- Covers the end of a robot's drive axle, which turns outside the flat wheel cover, so that no sleeve or cable is caught.
- Datum: the axle's centre on the wheel cover's outer face.
- The cover has a 76 mm hole round the axle and ends 14 mm below it.
- The axle end stands out 9.4 mm: a 30 mm plate up to 5 mm out, then a 14 mm screw head. It moves 10 mm up and 12 mm down.
- Three holes in the 1.5 mm cover, at 51 mm radius to the left, right and above, take 2.9 × 9.5 mm tapping screws from behind.
- The robot's side covers higher up stand 27 mm out from the same face.
- Scrapes along walls, daily wiping.
- We need 200 a year.

A turning axle end needs a smooth shell that nothing catches on, with no screw heads outside. At 200 a year a double-curved shell with bosses isn't worth a mould, so it is printed in nylon powder and painted. PA12 gives under a scrape where a brittle plastic would crack.

The shell is 130 mm across and 27 mm high, level with the side covers above, so it isn't the first thing to touch a wall. The 2.5 mm wall leaves 24.5 mm inside, 15 mm more than the axle end needs. A rounded rim meets the cover, so a cloth runs over it.

Three bosses, 10 mm across, stand on the screw positions; where they merge with the wall, they show outside as slight bumps. Their 2.3 mm bores are 9.5 mm deep; the screws reach 8 mm in, so they never bottom. The dome is cut off straight 14 mm below the axle, in line with the cover's lower edge, and the wheel stays free below.

CAD program (OpenSCAD, mm):

```openscad
// Wheel dome, drawn from the axle's centre on the wheel cover's outer face: z points outward, y up.
//
// The screw places alone are in the robot's coordinates, with z up from the floor and y out from its middle.

$fn = 96;

Z_SKIRT = 66;
DOME_R = 65;
DOME_FLAT_R = 35;
DOME_H = 27;
DOME_WALL = 2.5;
WHEEL_D = 160;
Z_AXLE = WHEEL_D / 2;
eps = 0.01;

function polar(r, degrees) = [r * cos(degrees), r * sin(degrees)];

// Points of the short arc from a up to, but without, b; it bulges to the left of a-b for r > 0, else to the right.
function radius_arc(a, b, r, n = 32) =
    let (
        d = b - a,
        half = norm(d) / 2,
        left = [-d.y, d.x] / norm(d),
        c = (a + b) / 2 - sign(r) * sqrt(r * r - half * half) * left,
        start = atan2(a.y - c.y, a.x - c.x),
        sweep = -2 * sign(r) * asin(half / abs(r))
    )
    [for (i = [0 : n - 1]) c + polar(abs(r), start + sweep * i / n)];

DOME_SCREWS = [for (a = [0, 90, 180]) polar(51, a)];

w = DOME_WALL;
step = DOME_R - 8;

module profile() {
    polygon(concat(
        [[0, DOME_H - w], [0, DOME_H]],
        radius_arc([DOME_FLAT_R, DOME_H], [step, 6], 30),
        radius_arc([step, 6], [DOME_R, 0], 9),
        [[DOME_R, 0], [step - w - 1, 0]],
        radius_arc([step - w - 1, 6], [DOME_FLAT_R - 1, DOME_H - w], -30),
        [[DOME_FLAT_R - 1, DOME_H - w]]
    ));
}

module dome() {
    difference() {
        union() {
            rotate_extrude($fn = 240) profile();
            for (p = DOME_SCREWS)
                translate(p) cylinder(r = 5, h = 11);
        }
        for (p = DOME_SCREWS)
            translate([p.x, p.y, -eps]) cylinder(r = 1.15, h = 9.5 + eps);
        translate([-DOME_R - 1, -2 * DOME_R - (Z_AXLE - Z_SKIRT), -1])
            cube([2 * DOME_R + 2, 2 * DOME_R, DOME_H + 2]);
    }
}

dome();
```
